Five small camera boards have to look ahead, behind, to both sides and straight up from the top of a robot's mast. They need something to stand on.

It sits on a flat plate with two M3 threads at x ±31 mm from its axis. A laser ranger is already there, 24 × 16 mm and 32 high, centred at x 8, with ears to y ±17. It looks toward +x from 13 and 25 mm above the plate, and its view must stay free. The cables rise through a hole beside it.

Each camera is 22 × 16 mm, 11 mm deep with its lens, and held by two 2.2 mm tapping screws, 24 mm apart, which bite 6.5 mm deep. Its plug, 7 × 5 mm, leaves at the back. Over everything goes a cover of smoked acrylic, 91 mm square inside at the bottom, 79 at the top, 130 mm above the plate. 300 a year.

A hollow tower with five faces, screw bosses inside and an open bottom would need a mould with slides. At 300 a year I sinter it from PA12, which needs no tool and takes tapping screws well.

The tower is 48 mm square with 3 mm walls, so its inside is 42 mm and stands over the ranger and its ears. It is 108 mm high: with the upward camera's 11 mm that makes 119 of the 130 mm. The side cameras sit at 88 mm, above the ranger, and reach 35 mm from the axis.

A window 28 mm wide and 48 high, from 8 to 56 mm above the plate, goes through both x walls. It frees the ranger's view and gives access to the cables.

Each face has a 10 mm hole for the plug and two bosses, 5.5 mm thick and 7 deep, with 1.7 mm pilot holes. The 3 mm foot is 76 mm long, to bring the M3 screws outside the tower.

The part in FreeCAD (millimetres):

```python
"""Camera turret. Stands over the upper ranger and carries five cameras: ahead, behind, to both sides and up."""

import FreeCAD as App
import Part
from FreeCAD import Vector


def grid(xs, ys):
    return [(x, y) for x in xs for y in ys]


WALL = 3
CLEAR = {2: 2.4, 3: 3.4, 4: 4.5, 5: 5.5, 6: 6.6, 8: 9}  # ISO 273 medium
LEAD_HOLE = 10
TURRET_W = 48
TURRET_H = 108
TURRET_EYE = 88
TURRET_SCREWS = grid((-31, 31), (0,))
UNITS = {
    "Top camera": ((22, 16, 9), 2, (0,), {"data": ("JST GH 4", "-Z", 0, 0)}),
}


def level(z):
    return App.Placement(Vector(0, 0, z), App.Rotation())


def pegs(frame, points, d, depth):
    """Cylinders sunk from a face, against its normal."""
    return [Part.makeCylinder(d / 2, depth, Vector(x, y, -depth)).transformed(frame.toMatrix())
            for x, y in points]


def panel(w, h, r, depth):
    """Upright block with rounded corners, centred on the origin in X and Y."""
    block = Part.makeBox(w, h, depth, Vector(-w / 2, -h / 2, 0))
    return block.makeFillet(r, [e for e in block.Edges if e.BoundBox.ZLength > depth / 2])


def ear_screws(unit):
    (_, depth, _), m, xs, _ = UNITS[unit]
    return grid(xs, (-depth / 2 - m - 2, depth / 2 + m + 2))


TURRET_SEATS = [
    App.Placement(Vector(0, 0, 0), App.Rotation(Vector(0, 0, 1), turn))
    * App.Placement(Vector(0, -TURRET_W / 2, TURRET_EYE), App.Rotation(Vector(1, 0, 0), 90))
    for turn in range(0, 360, 90)
] + [level(TURRET_H)]

turret = panel(76, TURRET_W, 8, WALL).fuse(panel(TURRET_W, TURRET_W, 5, TURRET_H)).removeSplitter()
turret = turret.cut(panel(TURRET_W - 2 * WALL, TURRET_W - 2 * WALL, 2, TURRET_H - WALL))

# Window through both X walls: width along Y, height along Z
window = panel(28, 48, 6, 2 * TURRET_W)
across = App.Placement(Vector(-TURRET_W, 0, 32), App.Rotation(Vector(1, 1, 1), 120))
turret = turret.cut(window.transformed(across.toMatrix()))

bosses = []
holes = pegs(level(WALL), TURRET_SCREWS, CLEAR[3], WALL)
for seat in TURRET_SEATS:
    holes += pegs(seat, [(0, 0)], LEAD_HOLE, WALL)
    bosses += pegs(seat, ear_screws("Top camera"), 5.5, 7)
    holes += pegs(seat, ear_screws("Top camera"), 1.7, 7)

turret = turret.multiFuse(bosses).removeSplitter()
turret = turret.cut(holes)

result = turret
Part.show(result)
```
